A 20 L paint canister, 290 mm long, 245 mm wide and 390 mm high, its edges rounded to 22 mm, rides in a marking robot and needs a seat that also backs it. The seat hangs between two side sheets whose inner faces are 250 mm apart, and its floor slopes 12° down to the rear so that paint gathers at the suction tube. Measured from the seat's inner rear corner, along the floor and up the back, each side sheet has rivet holes of 4.9 mm at 60, 160 and 260 mm, 14 mm below the floor's surface, and at 70 and 300 mm up, 14 mm behind the back's surface. A partition stands 298 mm ahead of the corner. Canister and paint weigh 285 N, three times that on rough ground; rain and spilt paint get in. Build rate is 1,000 a year.

Floor and back come from one 2 mm sheet of 5052 aluminium, laser-cut and folded once across the rear corner, so there is no joint where the paint's weight and the spills collect.

The floor is 298 mm long and the back 360 mm high, which supports the canister almost to its top when the robot pulls away or climbs. Lips of 24 mm turn down from the floor and rearward from the back. They point away from the canister, so no rivet tail can rub a hole in it.

Taken as a strip across the 250 mm span, the floor sees 45 MPa at rest and about 135 MPa at three times the load, under a yield of about 160 MPa. The six floor rivets then carry some 140 N each.

Two drains, 12 mm wide, are cut through the fold at the low corner, where rain and spilt paint run, and reach 8 mm up floor and back. Round 12 mm holes in the floor, 24 mm from the corner, would start 18 mm up the slope, over 3 mm above the fold's lowest line, and the canister's flat base, which begins some 22 mm from the corner, would cover most of each. In the fold the drains lie under the canister's rounded edge, which stays clear of them. What gets past them runs out at the ends of the fold. For the lips, the sides of floor and back are set in by the bend's 2 mm radius and the sheet's 2 mm. The lips start only 40 mm up the floor and 50 mm up the back, so at the low corner a 4 mm gap is left to each side sheet, and the canister's rounded edge leaves it open.

The part in FreeCAD (millimetres):

```python
"""Bay cradle, drawn in its place in the robot: x runs forward from the drive axle, y to the left, z up from the turf.
The seat's inner rear corner lies at BAY_CORNER; bay(u, y, w) measures from it, u along the sloping floor and w up the back."""

import math
import FreeCAD as App
import Part
from FreeCAD import Vector

Y = Vector(0, 1, 0)
THIN = 2
BEND_R = 2
LIP = 24  # a riveted lip
LIP_HOLE = 14  # from its root to its rivets
RIVET_HOLE = 4.9
BAY_TILT, BAY_Y, BAY_CORNER = 12, 125, Vector(-415, 0, 88)
PARTITION_U = 298

BAY = App.Placement(BAY_CORNER, App.Rotation(Y, -BAY_TILT))


def bay(u, y, w):
    return BAY.multVec(Vector(u, y, w))


CRADLE_RIVETS = [bay(u, BAY_Y, -LIP_HOLE) for u in (60, 160, 260)] + [bay(-LIP_HOLE, BAY_Y, w) for w in (70, 300)]

top = 360
outer_r = BEND_R + THIN
edge_y = BAY_Y - outer_r  # where the floor and back end and the lips' bends begin
diagonal = math.sqrt(0.5)


def arc(a, middle, b):
    return Part.Arc(a, middle, b).toShape()


def floor_lip(s, y, d):
    return bay(s, y, -d)


def back_lip(s, y, d):
    return bay(-d, y, s)


def lip(start, end, side, at, r=5):
    """A plain flange with its bend; at(s, y, d) measures s along the bend line and d out from the skin."""
    def point(y, d):
        return at(start, side * y, d)

    outer, inner = outer_r * diagonal, BEND_R * diagonal
    section = Part.Wire([
        arc(point(edge_y, 0), point(edge_y + outer, outer_r - outer), point(BAY_Y, outer_r)),
        Part.makePolygon([point(BAY_Y, outer_r), point(BAY_Y, LIP), point(BAY_Y - THIN, LIP), point(BAY_Y - THIN, outer_r)]),
        arc(point(BAY_Y - THIN, outer_r), point(edge_y + inner, outer_r - inner), point(edge_y, THIN)),
        Part.makeLine(point(edge_y, THIN), point(edge_y, 0)),
    ])
    flange = Part.Face(section).extrude(at(end, 0, 0) - at(start, 0, 0))
    corners = [at(s, side * (BAY_Y - THIN / 2), LIP) for s in (start, end)]
    edges = [e for e in flange.Edges if any((e.CenterOfMass - c).Length < 0.01 for c in corners)]
    return flange.makeFillet(r, edges)


# floor and back, folded from one sheet
inner, outer = BEND_R * (1 - diagonal), BEND_R - outer_r * diagonal
section = Part.Wire([
    arc(bay(BEND_R, -edge_y, 0), bay(inner, -edge_y, inner), bay(0, -edge_y, BEND_R)),
    Part.makePolygon([bay(0, -edge_y, BEND_R), bay(0, -edge_y, top), bay(-THIN, -edge_y, top), bay(-THIN, -edge_y, BEND_R)]),
    arc(bay(-THIN, -edge_y, BEND_R), bay(outer, -edge_y, outer), bay(BEND_R, -edge_y, -THIN)),
    Part.makePolygon([bay(BEND_R, -edge_y, -THIN), bay(PARTITION_U, -edge_y, -THIN), bay(PARTITION_U, -edge_y, 0), bay(BEND_R, -edge_y, 0)]),
])
cradle = Part.Face(section).extrude(Y * (2 * edge_y))

lips = []
for side in (1, -1):
    lips += [lip(40, 280, side, floor_lip), lip(50, 320, side, back_lip)]
cradle = cradle.multiFuse(lips).removeSplitter()

# each rivet hole runs through the lips on both sides
cuts = [Part.makeCylinder(RIVET_HOLE / 2, 2 * BAY_Y + 18, p + Y * 9, Y * -1) for p in CRADLE_RIVETS]
for start in (-66, 54):  # two drains, 12 wide, through the fold and 8 up floor and back
    corners = [bay(u, start, w) for u, w in ((-3, -3), (8, -3), (8, 8), (-3, 8), (-3, -3))]
    cuts.append(Part.Face(Part.makePolygon(corners)).extrude(Y * 12))

result = cradle.cut(cuts).removeSplitter()
Part.show(result)
```
